- The body of a radiometer on a buoy, sealed to IP68. Datum: its rear edge.
- Rear: slides, without turning, over a Ø31.9 spigot 20 mm long with two O-rings. The spigot's first 7.5 mm is Ø32.9 and has three radial M3 threads 5 mm in.
- Inside: a tray, 24 mm wide, from 20 to 84 mm, with its board, 26 mm wide.
- Front: the optical barrel, Ø36, has a Ø32 bore 12 mm deep, then an M30 × 1 thread to 24 mm. A spectrometer, 21 × 13 mm with 1.5 mm corner radii, is fixed in the barrel, turns with it, and reaches back to 11 mm from its rear face.
- Outside: a clamp collar with a Ø40 bore, 24 mm high, sits between 54 and 82 mm.
- The closed radiometer needs a port for a vacuum test, shut by an M3 countersunk sealing screw.
- 80 a year.

Everything here is coaxial, so the housing is turned from 6061 and anodised.

The Ø32 bore runs 85 mm deep, 1 mm past the tray. Its mouth is 1 mm wider for 8 mm, then ramps in, so the spigot's O-rings pass the screw holes uncut and are squeezed gently.

At the front a nipple enters the barrel: two O-ring grooves first, then M30 × 1. The spectrometer turns inside it as the barrel is screwed on, and its corners sweep 23.6 mm. The nipple is therefore bored Ø25, which still leaves 1.7 mm under the thread relief.

The wall is 2 mm in the middle and thicker only where something needs it. Ø42 at the rear gives depth for three countersunk screws. Ø40 over the front 41 mm is the collar's seat. The test port is at 88 mm, where the wall is 7.5 mm thick and holds a proper M3 thread.

The part in OpenSCAD (millimetres):

```openscad
// Sensor housing.

$fn = 96;

PLAY = 0.1;  // off the shaft of a running or sealing fit; anodising takes half of it
LEAD_IN = 0.5;
CLEAR = 3.4;
RELIEF_W = 2;  // groove behind a fine thread: width, and how much smaller across
RELIEF_UNDER = 1.6;
EDGE = 1;
GLAND_W = 2.65;
GLAND_DEPTH = 1.6;
SMALL_BORE = 32;
PIN_ANGLES = [90, 210, 330];
PIN_Z = 5;
SINK_D = 7.3;
MOUTH_STEP = 1;  // a seal bore is wider at its screw holes, so that the O-rings pass them uncut
MOUTH_L = 8;
RAMP_L = 1.5;
SENSOR_PLUG_ANGLE = 90;  // port for the vacuum test, shut by a sealing screw
SENSOR_PLUG_Z = 88;
SENSOR_PLUG_D = 3;
BODY_D = 36;
BODY_L = 93;
REAR_D = 42;
REAR_L = 20;
FRONT_D = 40;
FRONT_L = 41;
NIPPLE_BORE = 25;
NIPPLE_WALL = 8;
NIPPLE_GLANDS = [2.5, 7];
NIPPLE_SEAL_L = 12;
NIPPLE_M = 30;
NIPPLE_L = 22;

seal_end = BODY_L + NIPPLE_SEAL_L - 0.5;
end = BODY_L + NIPPLE_L;
seal_r = (SMALL_BORE - PLAY) / 2;
mouth_r = (SMALL_BORE + MOUTH_STEP) / 2;
eps = 0.01;

// Half section of the turned part: x is the radius, y the height.
module profile() {
    difference() {
        polygon([
            // outside, from the rear to the nipple
            [mouth_r + LEAD_IN, 0],
            [REAR_D / 2 - EDGE, 0],
            [REAR_D / 2, EDGE],
            [REAR_D / 2, REAR_L],
            [BODY_D / 2, REAR_L],
            [BODY_D / 2, BODY_L - FRONT_L],
            [FRONT_D / 2, BODY_L - FRONT_L],
            [FRONT_D / 2, BODY_L - EDGE],
            [FRONT_D / 2 - EDGE, BODY_L],
            [seal_r, BODY_L],
            [seal_r, seal_end - LEAD_IN],
            [seal_r - LEAD_IN, seal_end],
            [NIPPLE_M / 2, seal_end],
            [NIPPLE_M / 2, end - LEAD_IN],
            [NIPPLE_M / 2 - LEAD_IN, end],
            // bore, back to the rear
            [NIPPLE_BORE / 2, end],
            [NIPPLE_BORE / 2, BODY_L - NIPPLE_WALL],
            [SMALL_BORE / 2, BODY_L - NIPPLE_WALL],
            // the wider mouth of the seal bore, and the ramp that squeezes the O-rings
            [SMALL_BORE / 2, MOUTH_L + RAMP_L],
            [mouth_r, MOUTH_L],
            [mouth_r, LEAD_IN]
        ]);
        for (z = NIPPLE_GLANDS)
            groove(SMALL_BORE - 2 * GLAND_DEPTH, BODY_L + z, GLAND_W);
        groove(NIPPLE_M - RELIEF_UNDER, seal_end, RELIEF_W);
    }
}

module groove(root_d, z, width) {
    translate([root_d / 2, z])
        square([root_d / 2, width]);
}

// A radial hole from its mouth on a cylinder of diameter body_d, with a 90 degree countersink.
module drill(body_d, angle, z, d, depth, sink) {
    rotate([0, 0, angle])
        translate([body_d / 2, 0, z])
            rotate([0, -90, 0]) {
                translate([0, 0, -1])
                    cylinder(d = d, h = depth + 1);
                translate([0, 0, -eps])
                    cylinder(r1 = sink / 2 + eps, r2 = d / 2, h = (sink - d) / 2 + eps);
            }
}

difference() {
    rotate_extrude()
        profile();
    for (a = PIN_ANGLES)
        drill(REAR_D, a, PIN_Z, CLEAR, 7, SINK_D);
    drill(FRONT_D, SENSOR_PLUG_ANGLE, SENSOR_PLUG_Z, SENSOR_PLUG_D,
          (FRONT_D - NIPPLE_BORE) / 2 + 1, SINK_D);
}
```
